Three of a hexacopter's six rotors turn anticlockwise seen from above, and this is their two-bladed propeller. It sits on a 62 mm motor face, centred by a 12.04 mm pilot that rises 3 mm, under a 62 mm cap with four M3 screws on a 48 mm circle; the motor's rim, 100 mm across, lies 4 mm below the seat. It lifts 30 N in hover at about 3,400 rpm and 75 N at most, and must hold together at 6,000 rpm. The neighbouring rotors, with propellers of the same size, turn 600 mm away. Outdoors, in rain, 600 a year.

Both blades and the hub are one moulding, so the blades' pull crosses the hub and doesn't load the screws. At 6,000 rpm a blade of about 40 g, centred 132 mm out, pulls with about 2.1 kN, or some 17 MPa at its neck. Glass-filled nylon suits that, but a spin test must prove it together with the thrust's bending. Sharp corners where the blades leave the hub could double the stress there and start cracks. So each blade widens toward the hub in curves of at least 11 mm radius, which meet the rim at a blunt 160°, and its edges thicken to 4.1 mm. This leaves a step of less than 0.2 mm to the hub's faces, so that the cap and the seat bear on the hub alone.

The diameter of 569 mm leaves 31 mm to the next tips. In plan the blades are about 70 mm wide near a third of their length and 26 mm at the tip. Their angle falls from about 19° to 6°, as the tip moves faster. Edges are 0.9 mm thick so that the mould fills; only within 70 mm of the axis do they thicken toward the hub.

The hub is 62 mm across and 4.4 mm thick. Plastic enters at its centre, which feeds both blades alike, and the 12.1 mm bore is then drilled there in a jig.

The clockwise rotors' propeller is this one's mirror image and fits the same hub; on the wrong motor either of them pushes down, and the aircraft tips over at take-off. To tell them apart, both blades bear "CCW" on their upper face, in letters 5 mm high and raised 0.3 mm. They stand 76 to 94 mm from the axis, where the blade is almost flat and clear of the cap, and also show which side is up. The clockwise propeller's designer is asked for "CW" of the same size there, in place of the mirrored letters.

The part in CadQuery (millimetres):

```python
"""CCW propeller. z = 0 is the middle of the hub's thickness; its underside, 2.2 lower, lies on the motor's seat."""

import math
import cadquery as cq

HUB_D = 62
HUB_PCD = 48
HUB_T = 4.4
HUB_BORE = 12.1
# Blade: radius, leading edge, trailing edge, angle, thickness, thickness of its edges. The first rows flare into the hub's rim, within its faces
BLADE_ROWS = [(21, 21.5, -21.5, 0, 4.1, 4.1), (32, 14.5, -14.5, 0, 4.1, 4.1), (43, 15, -18, 3, 4.2, 2.4),
              (62, 18, -35, 17, 4.1, 0.9), (84, 20, -53, 20, 3.6, 0.9), (110, 20, -49, 16, 3.3, 0.9), (140, 19, -43, 13, 3, 0.9),
              (174, 17, -36, 11, 2.7, 0.9), (210, 15, -29, 9, 2.4, 0.9), (247, 14, -22, 7, 2.1, 0.9), (284, 12, -14, 6, 1.8, 0.9)]
MARK_DEPTH, MARK_RISE = 1, 0.3  # how far the letters reach into the blade, and how far they stand out
MARK_PLACE = cq.Location((85, 0, 3.78 - MARK_DEPTH), (15.4, 0, 0))  # under the blade's upper face, and as steep; to be set anew by hand when BLADE_ROWS change
MARK_W = [(2, 2.5), (3.6, -2.5), (4.4, -2.5), (5.5, 0.9), (6.6, -2.5), (7.4, -2.5), (9, 2.5), (8.1, 2.5), (7, -1), (5.9, 2.5), (5.1, 2.5), (4, -1), (2.9, 2.5)]


def faired(rows):
    """The rows, rounded into a smooth run of three sections a row."""
    beyond = lambda end, near: [2 * a - b for a, b in zip(end, near)]
    rows = [beyond(*rows[:2]), *rows, beyond(*rows[:-3:-1])]
    weights = lambda t: ((1 - t) ** 3, 3 * t**3 - 6 * t**2 + 4, 3 * (t + t**2 - t**3) + 1, t**3)
    spots = [(k, step / 3) for k in range(len(rows) - 3) for step in range(3)] + [(len(rows) - 4, 1)]
    return [[sum(w * v for w, v in zip(weights(t), column)) / 6 for column in zip(*rows[k:k + 4])] for k, t in spots]


def blade_lines(row):
    """Camber line and half thickness of one section, from leading to trailing edge."""
    radius, lead, trail, angle, thickness, edge = row
    shares = (0, 0.05, 0.15, 0.3, 0.5, 0.75, 1)
    camber = 0.035 * (lead - trail) * min(1, angle / 6) * min(1, (radius - BLADE_ROWS[0][0]) / 40)
    middle = [cq.Vector(radius, y, y * math.tan(math.radians(angle)) + 4 * camber * s * (1 - s)) for s in shares for y in [lead + (trail - lead) * s]]
    return middle, [edge / 2 + (thickness - edge) / 2 * full for full in (0, 0.45, 0.85, 1, 0.87, 0.48, 0)], shares


def blade_section(row):
    middle, halves, shares = blade_lines(row)
    top, bottom = ([p + cq.Vector(0, 0, s * h) for p, h in zip(middle, halves)] for s in (1, -1))
    return cq.Wire.assembleEdges([
        cq.Edge.makeSpline(top, parameters=list(shares)),
        cq.Edge.makeLine(top[-1], bottom[-1]),
        cq.Edge.makeSpline(bottom[::-1], parameters=[1 - s for s in shares[::-1]]),
        cq.Edge.makeLine(bottom[0], top[0]),
    ])


def hand_mark():
    """CCW, 5 high."""
    return (
        cq.Sketch()
        .push([(-6.8, 0), (-1.2, 0)])
        .circle(2.5)
        .circle(1.6, mode="s")
        .reset()
        .push([(-4.9, 0), (0.7, 0)])  # opens each C
        .rect(1.6, 2.2, mode="s")
        .reset()
        .polygon([*MARK_W, MARK_W[0]])
        .reset()
    )


hub = (
    cq.Workplane("XY", origin=(0, 0, -HUB_T / 2))
    .circle(HUB_D / 2)
    .circle(HUB_BORE / 2)
    .polarArray(HUB_PCD / 2, 45, 360, 4)
    .circle(3.2 / 2)
    .extrude(HUB_T)
)

blade = cq.Workplane(obj=cq.Solid.makeLoft([blade_section(row) for row in faired(BLADE_ROWS)]))
for letter in hand_mark().faces().vals():
    blade = blade.union(cq.Workplane(obj=cq.Solid.extrudeLinear(letter.moved(MARK_PLACE), cq.Vector(0, 0, MARK_DEPTH + MARK_RISE))))

# One piece, so that the blades' pull passes through the hub and not through its screws.
result = hub.union(blade).union(blade.rotate((0, 0, 0), (0, 0, 1), 180))
```
